Customers with plain 19 H7 clamp hubs must be able to use our motor, whose shaft is 16 h6. Design the adapter that comes fitted on each shaft and can be pulled off by hand tools when a keyed hub is used.

From the shaft's tip: the 16 mm diameter runs for 35 mm, then steps up to 20 mm. An empty keyway, 5 wide and 3 deep, lies from 4 to 29 mm.

The hub's clamp screw pulls about 8 kN. The joint has to pass 8.5 N m at peak and a side load of 340 N. The adapter goes on early in assembly, and a bearing of 20 mm bore later passes over it. It stays exposed to the workshop's air and splashes. 50,000 a year.

The clamp hub must squeeze through this part onto the shaft, so a closed tube would waste the grip. I make a tube with a 2 mm slit along its full length, on the side opposite the keyway.

It is turned and bored from stainless 303, which cuts well and doesn't rust under the hub. The bore is 15.95 mm, so the sleeve springs open by 0.05 mm on the shaft and stays put without glue. Its outside is 18.94 mm as made and 18.99 mm as fitted, which enters a 19 H7 hub and lets the 20 mm bearing pass.

With 8 kN in the screw, friction carries about 0.12 x π x 8000 N x 8 mm = 24 N m, nearly three times the peak.

The length is 26 mm, which leaves bare shaft before the step for a puller. All round edges have 0.3 mm chamfers to lead the hub on.

CAD program (CadQuery, mm):

```python
"""Sleeve. z = 0 is its front end, 0.8 mm behind the shaft's tip; z runs toward the step."""

import cadquery as cq

SHAFT_D = 16
SLEEVE_D = 19
SLEEVE_L = 26
SLEEVE_EDGE = 0.3
SLEEVE_SLIT, SLEEVE_PLAY = 2, 0.01
SLEEVE_PRESS = 0.05

SLEEVE_OUT, SLEEVE_BORE = SLEEVE_D - SLEEVE_PLAY - SLEEVE_PRESS, SHAFT_D - SLEEVE_PRESS

slit = (
    cq.Workplane("XY")
    .box(SLEEVE_D, SLEEVE_SLIT, SLEEVE_L, centered=(True, True, False))
    .translate((-SLEEVE_D / 2, 0, 0))
)

result = (
    cq.Workplane("XY")
    .circle(SLEEVE_OUT / 2)
    .circle(SLEEVE_BORE / 2)
    .extrude(SLEEVE_L)
    .edges("%CIRCLE")
    .chamfer(SLEEVE_EDGE)
    .cut(slit)  # opposite the keyway
)
```
